A spin cabinet, 336 mm wide, 330 deep and 273 high, needs its rear and left side; another piece closes front and right. Datum is the cabinet's middle at its foot: x right, y rearward, z up.

M4 screws come up through the base plate at x ±90, y 153 and x −156, y 0. The sunk deck has upstands, inner faces 11 mm inside the walls, which end at z 271.8 and must join on tightly.

Rear wall, x/z: exhaust tube 25.4 at −48/105; drain tube 19.05 at 0/105; vacuum barb, 14 hexagon, −110/70; trap fittings, 13 hexagon, −105/24 and −87/24; M12 gland −88/150; M4 earth stud 0/55. M5 screws: valve manifold 30/239, 102/239; trap −119/31, −73/31. M4: drip pan 15/150, 105/150; motor access cover 27.5/30, 27.5/110, 152.5/30, 152.5/110.

Left wall, y/z, M4: belt access cover ±118/35, ±118/169, 0/14, 0/190.

Developer splashes it. 150 yearly.

I fold both walls from one sheet, so the cabinet has only two upright corners left to weld. The material is 304, 1.21 mm thick, laser-cut and passivated after welding, as developer reaches it. Rims and bottom flanges are folded first and the corner last. Their ends are mitred, so that they meet at the corner without overlapping. The mitres stay 0.3 mm apart and leave a notch of 2.7 mm at the corner's tip, through which developer on the rim would run into the cabinet. I therefore have both welded shut with filler rod at all four top corners, before the cabinet is passivated.

The rim is 11 mm wide and ends flush with the inner faces of the deck's upstands, which are welded under it. The bottom flange is 20 mm wide and takes the three screws from the base.

A thread in 1.21 mm would have less than two turns of M4. All screws therefore get press-in nuts, in fifteen holes of 5.4 mm for M4 and four of 6.4 mm for M5.

The tubes pass with 0.6 mm of play. One slot, 35 × 17 mm, lets both trap fittings through. For hands there are openings of 110 × 100 mm at the rear and 220 × 160 mm on the left.

CAD program (CadQuery, mm):

```python
"""Cabinet rear."""

import cadquery as cq

SHEET = 1.21  # 18 gauge stainless
BEND_R = 1.3
BEND_OUT = BEND_R + SHEET
CORNER_GAP = 0.2  # at the top corners the mitres and the notch at their tip are welded shut
CLINCH = {4: (5.4, 7.9), 5: (6.4, 8.7)}  # shank, body
TRAY_T = 1.52
TRAY_FOOT = (20, 10, 4, 3)  # across, high, screw, seat
TRAY_Z = TRAY_FOOT[1]
TRAY_TOP = TRAY_Z + TRAY_T
FOOT = (38, 32, 6, 7)  # across, high, screw, seat
BASE_T = 4.76
BASE_Z = TRAY_TOP + FOOT[1]
BOTTOM = BASE_Z + BASE_T
DEPTH = 330
CABINET_W = 336
CABINET_H = 273
RIM = 11
FLANGE, FLANGE_HOLE = 20, 12
HALF_NUTS = [(-90, FLANGE_HOLE - DEPTH / 2), (90, FLANGE_HOLE - DEPTH / 2), (CABINET_W / 2 - FLANGE_HOLE, 0)]
SERVICE_AT, SERVICE_W, SERVICE_H, SERVICE_LAP = (90, 70), 110, 100, 15  # x, z in the rear wall
SERVICE_SCREWS = [(x * (SERVICE_W + SERVICE_LAP) / 2, z * SERVICE_H * 0.4) for x in (-1, 1) for z in (-1, 1)]
DRIVE_WAY = [(-110, 22), (110, 22), (110, 182), (-110, 182)]  # y, z in the cabinet's left wall: belt, vacuum seal and hoses are reached here
DRIVE_COVER_SCREWS = [(y, z) for y in (-118, 118) for z in (35, 169)] + [(0, 14), (0, 190)]
CABINET_STUD = (0, 55)
EXHAUST_D = 25.4
DRAIN_D = 19.05
EXHAUST_AT = (-48, 0)
DRAIN_AT = (0, 48)
STUB_Z = BOTTOM + 105
VACUUM_AT = (-110, 127, 70)
BARB_HOLE = 17
TRAP_AT = (-96, 37)
TRAP_PORT_X = 9
TRAP_PORT_Z = -13
TRAP_SCREWS = [(-23, -6), (23, -6)]
LEAD_WAY = (-88, 150)
LEAD_WAY_D = 12.4
MANIFOLD_AT = (66, 203)
MANIFOLD_SCREWS = [(-36, -36), (36, -36)]
PAN_AT = (60, 132)
PAN_SCREWS = [(-45, 18), (45, 18)]


def shifted(at, points):
    return [(at[0] + x, at[1] + y) for x, y in points]


def cabinet_wall(length, out):
    """A wall along x at y = -out, with its rim and its bottom flange mitred at both ends."""
    end = length / 2 - BEND_OUT - CORNER_GAP
    half = [(end, -out), (end, BEND_OUT - out), (end - FLANGE, BEND_OUT + FLANGE - out)]
    mitres = cq.Workplane("XY").polyline(half + [(-x, y) for x, y in half[::-1]]).close().extrude(CABINET_H)
    return (
        cq.Workplane("YZ")
        .moveTo(RIM - out, CABINET_H)
        .lineTo(BEND_OUT - out, CABINET_H)
        .tangentArcPoint((-out, CABINET_H - BEND_OUT), relative=False)
        .lineTo(-out, BEND_OUT)
        .tangentArcPoint((BEND_OUT - out, 0), relative=False)
        .lineTo(FLANGE - out, 0)
        .lineTo(FLANGE - out, SHEET)
        .lineTo(BEND_OUT - out, SHEET)
        .tangentArcPoint((SHEET - out, BEND_OUT), relative=False)
        .lineTo(SHEET - out, CABINET_H - BEND_OUT)
        .tangentArcPoint((BEND_OUT - out, CABINET_H - SHEET), relative=False)
        .lineTo(RIM - out, CABINET_H - SHEET)
        .close()
        .extrude(end, both=True)
        .intersect(mitres)
    )


def cabinet_half():
    """The front wall and the wall to its right; the other half is the same, turned round."""
    x, y = CABINET_W / 2, DEPTH / 2
    nuts = cq.Workplane("XY").pushPoints(HALF_NUTS).circle(CLINCH[4][0] / 2).extrude(SHEET)
    return (
        cq.Workplane("XY", origin=(0, 0, BEND_OUT))
        .moveTo(-x, -y)
        .lineTo(x - BEND_OUT, -y)
        .tangentArcPoint((x, BEND_OUT - y), relative=False)
        .lineTo(x, y - SHEET)
        .lineTo(x - SHEET, y - SHEET)
        .lineTo(x - SHEET, BEND_OUT - y)
        .tangentArcPoint((x - BEND_OUT, SHEET - y), relative=False)
        .lineTo(-x, SHEET - y)
        .close()
        .extrude(CABINET_H - 2 * BEND_OUT)
        .union(cabinet_wall(CABINET_W, y))
        .union(cabinet_wall(DEPTH, x).rotate((0, 0, 0), (0, 0, 1), 90))
        .cut(nuts)
    )


holes = (([(EXHAUST_AT[0], STUB_Z - BOTTOM)], EXHAUST_D + 0.6), ([(DRAIN_AT[0], STUB_Z - BOTTOM)], DRAIN_D + 0.6), ([VACUUM_AT[::2]], BARB_HOLE),
         (shifted(SERVICE_AT, SERVICE_SCREWS) + shifted(PAN_AT, PAN_SCREWS), CLINCH[4][0]), ([LEAD_WAY], LEAD_WAY_D), ([CABINET_STUD], 4),
         (shifted(MANIFOLD_AT, [(-x, -z) for x, z in MANIFOLD_SCREWS]) + shifted(TRAP_AT, TRAP_SCREWS), CLINCH[5][0]))
rear = cabinet_half().rotate((0, 0, 0), (0, 0, 1), 180)

# rear wall
service_way = (
    cq.Workplane("XZ", origin=(SERVICE_AT[0], DEPTH / 2, SERVICE_AT[1]))
    .rect(SERVICE_W, SERVICE_H)
    .extrude(SHEET)
    .edges("|Y")
    .fillet(8)
)
trap_port = (
    cq.Workplane("XZ", origin=(TRAP_AT[0], DEPTH / 2, TRAP_AT[1] + TRAP_PORT_Z))
    .slot2D(2 * TRAP_PORT_X + BARB_HOLE, BARB_HOLE)
    .extrude(SHEET)
)
rear = rear.cut(service_way).cut(trap_port)
for places, d in holes:
    rear = rear.cut(cq.Workplane("XZ", origin=(0, DEPTH / 2, 0)).pushPoints(places).circle(d / 2).extrude(SHEET))

# left wall
drive_way = (
    cq.Workplane("YZ", origin=(-CABINET_W / 2, 0, 0))
    .polyline(DRIVE_WAY)
    .close()
    .extrude(SHEET)
    .edges("|X")
    .fillet(6)
)
cover_screws = (
    cq.Workplane("YZ", origin=(-CABINET_W / 2, 0, 0))
    .pushPoints(DRIVE_COVER_SCREWS)
    .circle(CLINCH[4][0] / 2)
    .extrude(SHEET)
)
rear = rear.cut(drive_way).cut(cover_screws)

result = rear
```
